The magnet of our vacuum gauge must slide off the measuring cell by hand before the cell is baked. Design its housing, 3,000 a year. Distances run along the cell's axis from a flat shoulder, 47 mm across, on which the housing stops.

The cell is an oblong tube, 30 x 18 mm outside, up to 41.5 mm, and a 17 mm round neck from there to 76.9 mm. The housing carries a steel ring, 42 mm outside, 38 mm inside, and two magnets in it, 18 mm wide with faces 19 mm apart. Ring and magnets lie between 1.5 and 26.5 mm, and the magnets must face the tube's wide sides.

The electronics' case slides over the housing with a 48 mm bore, and stops on it at 65 mm. A hand on the case can press the housing against the shoulder with 50 N, and sideways with 25 N near the shoulder. It works indoors, with up to 50 °C outside the case.

Since it never sees the bake, the housing can be a plastic cup: PC-ABS V0, injection moulded on a core.

It is 65 mm long, so shoulder and case both stop on it. The rim, 43.3 to 45.9 mm across, has 182 mm² of face, and 50 N gives 0.3 MPa. At 47.5 mm outside it has 0.25 mm all round in the case's bore.

A 17.6 mm hole in the floor guides the cup on the neck. Four bent ribs end 0.2 to 0.4 mm from the tube's wide sides, so the cup can't go on with the magnets turned.

The same ribs, with two straight ones, stop ring and magnets at 26.5 mm. Fingers on the bent ribs reach 5 mm further, inside the ring. They centre it and flank the magnets, each with 0.1 mm of play.

Draft is 0.6° outside and 1° inside. It leaves 0.2 to 0.6 mm round the ring for glue.

CAD program (CadQuery, mm):

```python
"""Magnet housing."""

from math import atan2, cos, radians, sin, tan
import cadquery as cq

DRAFT, RIB_DRAFT, PLAY = 1, 0.6, 0.1
EDGE_R = 0.8
SOCKET_PLAY = 0.3
FLANGE_H = 19.5
TUBE_H = 18
SOCKET_D = 17
RING_AT = 33.5
CUP_D, CUP_L, CUP_WALL, CUP_LEAD = 47.5, 65, 2.1, 0.8
YOKE_D = 42
YOKE_WALL = 2
MAGNET_L = 25
MAGNET_W = 18
CUP_RIB, RIB_KNEE, FINGER_L = 1.9, 13.5, 5

slope, bore = tan(radians(RIB_DRAFT)), CUP_D / 2 - CUP_WALL
lead_x, lead_z = CUP_LEAD * sin(radians(RIB_DRAFT)), CUP_LEAD * cos(radians(RIB_DRAFT))
cavity = (
    cq.Workplane("XZ")
    .polyline([
        (0, 0),
        (bore, 0),
        (bore - (CUP_L - CUP_WALL) * tan(radians(DRAFT)), CUP_L - CUP_WALL),
        (0, CUP_L - CUP_WALL),
    ])
    .close()
    .revolve(360, (0, 0, 0), (0, 1, 0))
    .faces(">Z").edges().fillet(EDGE_R)
)
cup = (
    cq.Workplane("XZ")
    .polyline([
        (0, 0),
        (CUP_D / 2 - CUP_LEAD, 0),
        (CUP_D / 2 - lead_x, lead_z),
        (CUP_D / 2 - CUP_L * slope, CUP_L),
        (0, CUP_L),
    ])
    .close()
    .revolve(360, (0, 0, 0), (0, 1, 0))
    .faces(">Z").edges().fillet(EDGE_R)
    .cut(cavity)
)

# Ribs key the cup on the tube and stop yoke and magnets; their fingers centre the yoke and flank the magnets
floor, stop, yoke = CUP_L - CUP_WALL, RING_AT + MAGNET_L / 2 - FLANGE_H, YOKE_D / 2 - YOKE_WALL - PLAY
knee = cq.Vector(MAGNET_W / 2 + PLAY + CUP_RIB / 2 - (floor - stop) * slope, RIB_KNEE)
end = knee.normalized() * (bore + 0.5)

# The rib's centre line bends at the knee with radius CUP_RIB
turn = atan2(knee.x, knee.y)
across = cq.Vector(cos(turn), -sin(turn))
bend = cq.Vector(knee.x + CUP_RIB, knee.y - CUP_RIB * tan(turn / 2))
outer_bend, inner_bend = bend - across * (1.5 * CUP_RIB), bend - across * (0.5 * CUP_RIB)
outer_end, inner_end = end - across * (CUP_RIB / 2), end + across * (CUP_RIB / 2)

yoke_room = (
    cq.Workplane("XZ")
    .polyline([(yoke - stop * slope, 0), (CUP_D, 0), (CUP_D, stop), (yoke, stop)])
    .close()
    .revolve(360, (0, 0, 0), (0, 1, 0))
)
middle_rib = (
    cq.Workplane("XY", origin=(0, 0, floor))
    .center(0, bore + 0.5 - 6 / 2)
    .rect(CUP_RIB, 6)
    .extrude(stop - floor, taper=RIB_DRAFT)
)
ribs = (
    cq.Workplane("XY", origin=(0, 0, floor))
    .moveTo(knee.x - CUP_RIB / 2, TUBE_H / 2)
    .lineTo(knee.x - CUP_RIB / 2, bend.y)
    .tangentArcPoint((outer_bend.x, outer_bend.y), relative=False)
    .lineTo(outer_end.x, outer_end.y)
    .lineTo(inner_end.x, inner_end.y)
    .lineTo(inner_bend.x, inner_bend.y)
    .tangentArcPoint((knee.x + CUP_RIB / 2, bend.y), relative=False)
    .lineTo(knee.x + CUP_RIB / 2, TUBE_H / 2)
    .close()
    .extrude(stop - FINGER_L - floor, taper=RIB_DRAFT)
    .mirror("YZ", union=True)
    .cut(yoke_room)
    .union(middle_rib)
    .mirror("XZ", union=True)
)

socket = cq.Workplane("XY").circle(SOCKET_D / 2 + SOCKET_PLAY).extrude(CUP_L)

result = cup.union(ribs).cut(socket)
```
